Event rules demand a removable restraint that keeps a robot's weapon from turning while people handle it.

The weapon is a ring that spins level between two plates. Origin: its axis, at the lower plate's underside; x runs to the rear.

- The plates are 4 mm thick, at z = 0 to 4 and 37 to 41. Each has a wedge-shaped window whose straight edges leave the point x = 32, y = 0 at 22° to each side.
- The upper plate also has a 3 mm hole at x = 65.5, y = 13, in a round lobe of 5 mm radius that juts into its window behind x = 59.
- A ring spoke, 8 mm wide, can be turned to lie along +x at z = 15.5 to 21.5.
- Between the plates a belt runs past on one side, at y = −12.2 for x = 55 and y = −11.5 for x = 58.
- The motor could start by mistake: 0.44 N m on the ring.
- The ring may move 2° at most.
- Fitted and pulled out by hand from above, without tools, and easy to see. Three a year.

A fork dropped through both windows astride the spoke locks ring to frame. At x = 51 to 58 the windows are narrow, so the legs fill them with 0.3 mm of play, and their widest point, y = ±10.2, stays clear of the belt. The barbs, at y = ±11.1, just pass it on the way in.

The slot between the legs is 9 mm for the 8 mm spoke, which leaves 1 / 54.5 rad, about 1°; the legs' play in the windows adds 0.6° at most. A false start pushes on a leg with 0.44 / 0.0545 = 8 N.

Barbs below the lower plate stand out 0.9 mm and catch about 0.6 mm under its edges. The legs are long enough to flex by that much, so it snaps in and pulls out by hand.

The windows widen to the rear, so a 2.7 mm peg in the upper plate's hole stops the fork from sliding that way. A 20 × 32 mm head sets the depth, and an upright grip, 14 mm high, gives fingers a hold.

I print it in PA12 with the legs lying flat, so the layers run along them, and dye it orange.

CAD program (CadQuery, mm):

```python
"""Weapon lock. In the chassis frame, as fitted."""

from math import radians, tan
import cadquery as cq

PLATE, GAP = 4, 33
DECK = PLATE + GAP
TOP = DECK + PLATE
CORNER_R = 2
WINDOW_X = 32
WINDOW_ANGLE = 22
LOBE = (65.5, 13)
LOBE_HOLE = 3
LOCK_X, LOCK_SLOT, LOCK_PLAY, LOCK_BARB, LOCK_POINT = (51, 58), 9, 0.3, 0.9, 4
LOCK_HEAD = (20, 32, 2.5)
LOCK_GRIP = (2.5, 18, 14)


def both_sides(points):
    """A closed outline from the corners of its right half, nose first."""
    return [*[(x, -y) for x, y in points], *[(x, y) for x, y in reversed(points) if y]]


def legs(z, grow):
    plan = both_sides([(x, (x - WINDOW_X) * tan(radians(WINDOW_ANGLE)) - LOCK_PLAY + grow) for x in LOCK_X])
    return cq.Wire.makePolygon([cq.Vector(x, y, z) for x, y in plan], close=True)


shank, barb, point = legs(0, 0), legs(-LOCK_BARB, LOCK_BARB), legs(-LOCK_BARB - LOCK_POINT, -LOCK_BARB)
behind = (False, True, False)

fork = (
    cq.Workplane("XY")
    .add(shank)
    .toPending()
    .extrude(TOP)
    .union(cq.Workplane(obj=cq.Solid.makeLoft([shank, barb, point], True)))
    .cut(cq.Workplane("XY", origin=(0, 0, DECK)).rect(3 * LOCK_X[1], LOCK_SLOT).extrude(-2 * TOP))
)

head = (
    cq.Workplane("XY", origin=(LOCK_X[0], 0, TOP))
    .box(*LOCK_HEAD, centered=behind)
    .edges("|Z and >X")
    .fillet(CORNER_R)
)
grip = cq.Workplane("XY", origin=(LOCK_X[0], 0, TOP)).box(*LOCK_GRIP, centered=behind)

# keeps the fork in the narrow end of the windows
peg = cq.Workplane("XY", origin=(*LOBE, TOP)).circle((LOBE_HOLE - LOCK_PLAY) / 2).extrude(-PLATE)

result = fork.union(head).union(grip).union(peg)
```
